A robot's TIG torch is gripped between a fixed holder and a removable jaw. The jaw also supports the filler wire's conduit. Design the jaw.

- Torch: a round plastic handle, 28 mm across, 0.6 kg in all. Its hose pulls on it as the wrist turns.
- Holder: a half seat, 48 mm wide, whose face lies 0.5 mm behind the torch's axis. It has two M5 threads square to that face, 19 mm to each side of the axis.
- These threads lie 16 mm from the jaw's end nearest the robot.
- From that end, 34 mm is free along the torch.
- Conduit connector: M10 x 1 with a 12 mm stem and a 13 mm hexagon. It enters from the robot's side, parallel to the torch and 26 mm from its axis.
- Heat and spatter from the arc; the torch and the connector are insulated.
- One per robot, 400 robots a year.

Both live parts bring their own insulation, so the jaw can be metal. I mill it from 6061-T6, which stands the heat and takes a fine thread, and paint it.

The jaw is 48 mm wide like the holder, and 32 mm long. Its seat is bored to the torch's 28 mm, but its face stops 0.5 mm short of the axis. With the holder's face that leaves a 1 mm gap, so the screws squeeze the torch before the faces can meet.

Two M5 screws pass beside the torch, halfway along the jaw. Their heads bear on a face 20 mm from the axis, which leaves 6 mm of jaw behind the torch.

Only the 10 mm nearest the robot runs on into a nose, 36 mm from the axis. It gives the connector ten turns of M10 x 1, with 7 mm of metal between thread and torch. Above the nose, the screw heads stay open to a key.

CAD program (FreeCAD, mm):

```python
"""Torch clamp."""

import FreeCAD as App
import Part
from FreeCAD import Vector

CLEARANCE = 5.5  # M5

TORCH_D = 28
TORCH_CLAMP_SIZE, TORCH_CLAMP_GAP = (20, 48, 32), 1
TORCH_CLAMP_SCREWS = [(-19, 16), (19, 16)]
GUIDE_OFFSET = 26
CONNECTOR_D = 10
TORCH_CLAMP_NOSE = 10
TORCH_CLAMP_HALF = [(TORCH_CLAMP_GAP / 2, TORCH_CLAMP_SIZE[1] / 2, 0), (25, TORCH_CLAMP_SIZE[1] / 2, 6), (36, 8, 10)]
TORCH_CLAMP_OUTLINE = TORCH_CLAMP_HALF + [(x, -y, r) for x, y, r in TORCH_CLAMP_HALF[::-1]]

height = TORCH_CLAMP_SIZE[2]

points = [Vector(x, y, 0) for x, y, r in TORCH_CLAMP_OUTLINE]
piece = Part.Face(Part.makePolygon(points + points[:1])).extrude(Vector(0, 0, height))

# Round the upright edges
for x, y, r in TORCH_CLAMP_HALF:
    if r:
        edges = [e for e in piece.Edges
                 if abs(e.CenterOfMass.x - x) < 1e-3 and abs(e.CenterOfMass.z - height / 2) < 1e-3]
        piece = piece.makeFillet(r, edges)

# Torch seat
torch_seat = Part.makeCylinder(TORCH_D / 2, height + 1, Vector(0, 0, -0.5))

# Screw face
screw_face = Part.makeBox(24, 72, height, Vector(TORCH_CLAMP_SIZE[0], -36, TORCH_CLAMP_NOSE))

# M5 clearance
holes = [Part.makeCylinder(CLEARANCE / 2, TORCH_CLAMP_SIZE[0] + 1, Vector(0, y, z), Vector(1, 0, 0))
         for y, z in TORCH_CLAMP_SCREWS]

# Connector thread
holes.append(Part.makeCylinder(CONNECTOR_D / 2, TORCH_CLAMP_NOSE + 2, Vector(GUIDE_OFFSET, 0, -1)))

piece = piece.cut(torch_seat).cut(screw_face)
for hole in holes:
    piece = piece.cut(hole)

result = piece
Part.show(result)
```
